In a battery-powered remote, this part joins the end of an AAA cell to the circuit board above it. The board's underside is z = 0; the board is 1.6 mm thick and has two 1.0 mm plated holes, 3.0 mm apart, for soldering. Other circuits' copper runs just outside those holes. The cell's axis lies 8.3 mm below the board and square to the part, and a spring 5.5 mm across, soldered to the part at the cell's minus end, pushes with up to 4.7 N. Behind the part stands a plastic wall with a pocket 6.4 mm wide and 0.5 mm deep, whose floor is at z = -11.6. The current is at most 0.2 A, and the surface must take solder and stay bright for years. Six go into each remote, which makes 1,200,000 a year.

Could the legs alone carry the spring? 4.7 N x 8.3 mm = 39 N mm on two legs of 0.8 x 0.3 mm gives about 1,600 MPa, far beyond brass. So the plate must lean on the wall, and then it can be flat and thin: 0.3 mm brass C260, blanked in one stroke with no bends, which suits 1.2 million a year. Nickel plating keeps it bright and solderable.

The plate is 6 mm wide, enough for the spring, and ends 11.4 mm below the board, 0.2 mm above the pocket's floor. Its lower corners are rounded to 0.8 mm to lead it into the pocket.

The legs reach 2.0 mm up, so 0.4 mm stands out for the solder. Beside them the shoulders fall away at 45° over 1.1 mm. The plate therefore touches the board only between its own legs and cannot short to the copper outside them.

The model, in CadQuery:

```python
"""Cell contact. A flat plate that hangs from the circuit board on two legs and bears on the plastic wall behind it; x = 0 is its face toward the cell, and the board's underside is at z = TX_Z here, not at 0."""

import cadquery as cq

TX_Z = 15.3
CONTACT_T = 0.3
CONTACT_W = 6
CONTACT_Z = 3.9
LEG_W = 0.8
LEG_L = 2
LEG_PITCH = 3
CONTACT_RELIEF = 1.1  # the plate's shoulders fall away from the board, so that it seats only between its legs, on its own copper


def both_sides(half):
    """The points of a plan's right half, followed by those of its left half."""
    return [*half, *[(-x, y) for x, y in reversed(half) if x]]


def contact_outline():
    """The contact seen from the cell, as (y, z)."""
    outer, inner, top = (LEG_PITCH + LEG_W) / 2, (LEG_PITCH - LEG_W) / 2, TX_Z + LEG_L
    return both_sides([(CONTACT_W / 2, CONTACT_Z), (CONTACT_W / 2, TX_Z - CONTACT_RELIEF), (outer, TX_Z), (outer, top), (inner, top), (inner, TX_Z)])


contact = cq.Workplane("YZ").polyline(contact_outline()).close().extrude(CONTACT_T)

# corner radius at each height
for z, radius in [(CONTACT_Z, 0.8), (TX_Z - CONTACT_RELIEF, 0.3), (TX_Z, 0.15), (TX_Z + LEG_L, 0.3)]:
    contact = contact.edges("|X").filter(lambda e: abs(e.Center().z - z) < 0.001).fillet(radius)

result = contact
```
